On each side of an indoor robot, one part must join a wheel's gear housing, a cross beam and an upright, whose outer ends all lie in one plane; the year's need is 22. From the wheel axle, with x rearward and y up, the housing has a 43.96 mm spigot and four M5 threads on a 56 mm circle at 45°, the beam has M5 threads at x −48 and y −10, 10, 30 and 50, and the upright, 20 mm thick, has clearance holes at x ±20 and y 50 and 80, with screws coming from inside. The wheel runs 26 mm outside that plane and loads the joint with 560 N at 38 mm from it, and with 21 N m about the axle.

Since all three neighbours end in one plane, a flat plate does the job. I cut its outline by laser from 12 mm 6061-T6 and drill the screw holes, 4.2 mm for the threads, since a laser cuts such narrow holes poorly through 12 mm. Then I machine the 44 mm bore, because the bore sets where the axle lies; it leaves 0.04 mm on the spigot.

Housing and beam are screwed from outside through 5.5 mm holes. The upright's screws come from inside, so the plate carries M5 threads there, and its thickness gives them room. Screw heads 5 mm high still leave 9 mm to the wheel.

The wheel's load bends the plate by 560 N × 38 mm = 21 N m. Just above the housing the section is about 88 mm wide after a screw hole, so the stress is near 10 MPa. The outline follows the three screw groups, with 8 mm corner radii.

CAD program (CadQuery, mm):

```python
"""Drive flange."""

import cadquery as cq

CELL = 20  # slotted profile: pitch 20, slot 6, core for M5
WHEEL_D = 190
AXLE_Z = WHEEL_D / 2
FLANGE_T = 12
NOSE_D = 44
HOUSING_PCD = 56
BEAM_X = -48
BEAM_Z = 115
BEAM_FRONT = BEAM_X - CELL / 2
FLANGE_SCREWS = (145, 175)


def cores(cells):
    return [(k - (cells - 1) / 2) * CELL for k in range(cells)]


OUTER = (-CELL, CELL)

top, low = FLANGE_SCREWS[1] + 10 - AXLE_Z, -38
flange = (
    cq.Workplane("XY")
    .polyline([(BEAM_FRONT, -20), (-30, low), (20, low), (36, -22), (36, 22), (30, top), (-30, top), (BEAM_FRONT, 60)])
    .close()
    .extrude(FLANGE_T)
    .edges("|Z")
    .fillet(8)
    .faces(">Z")
    .workplane(origin=(0, 0, 0))
    .hole(NOSE_D)
    .polarArray(HOUSING_PCD / 2, 45, 360, 4)
    .hole(5.5)
    .pushPoints([(BEAM_X, BEAM_Z + c - AXLE_Z) for c in cores(4)])
    .hole(5.5)
    .pushPoints([(x, z - AXLE_Z) for x in OUTER for z in FLANGE_SCREWS])
    .hole(5)
)

result = flange
```
